Every wheel on the robot's tracks needs its outer end closed against mud and water, and one cap should fit all of them: road wheels, idlers and rollers, 20 per robot, so 400 a year.

Datum is the floor of the recess in the wheel's outer face. The recess is 110 across and 4 deep, and its floor has five M6 threads on a circle of 88. Behind it lie the bearing and its nut. The axle's end is at most 40 across. On the rollers it stands 0.7 proud of the datum, and it does not turn while the cap does. Stones and kerbs strike the outside. Keep everything within 15 of the datum, screw heads included. Caps come off for bearing service.

The longest axle decides the inside. A pocket 50 across and 5 deep clears the 0.7 mm that the roller's axle stands proud by 4.3 mm, so nothing rubs and one cap serves all three wheels.

I turn it from S355, 108 across, which drops into the 110 recess with 1 mm all round. It is 8 thick at the rim, so half of it stands out of the wheel and can be gripped for removal. Over the pocket 3 mm of steel remain against stones. A 2 mm chamfer on the outer edge lets stones glance off.

Five 6.6 holes on 88 match the wheel's threads. They lie in the full 8 mm rim, outside the pocket, so the screws clamp flat metal. With button heads of 3.3 the cap stays within 11.3 of the datum.

Laid bare metal on metal, the cap would keep out stones and mud but not water, which creeps between the faces and in past the screws. So I set it in sealant: before it is screwed on, the whole floor of the recess gets a thin coat of non-hardening flange sealant, right round each thread, and a fresh one after every bearing service. The sealant stays soft, so the cap still comes off by its rim.

The model, in CadQuery:

```python
"""Wheel cap."""

import cadquery as cq

CLEAR = {3: 3.4, 4: 4.5, 5: 5.5, 6: 6.6, 8: 9, 10: 11, 12: 13.5, 16: 17.5, 20: 22}
CAP_D, CAP_PCD = 108, 88


def make_wheel_cap():
    # its flat face is set in non-hardening flange sealant, right round each screw
    return (
        cq.Workplane("XY")
        .circle(CAP_D / 2)
        .extrude(8)
        .faces("<Z").edges().chamfer(0.5)
        .faces(">Z").edges().chamfer(2)
        .faces("<Z").workplane(origin=(0, 0, 0)).hole(50, 5)
        .faces(">Z").workplane(origin=(0, 0, 8))
        .polarArray(CAP_PCD / 2, 90, 360, 5)
        .hole(CLEAR[6])
    )


result = make_wheel_cap()
```
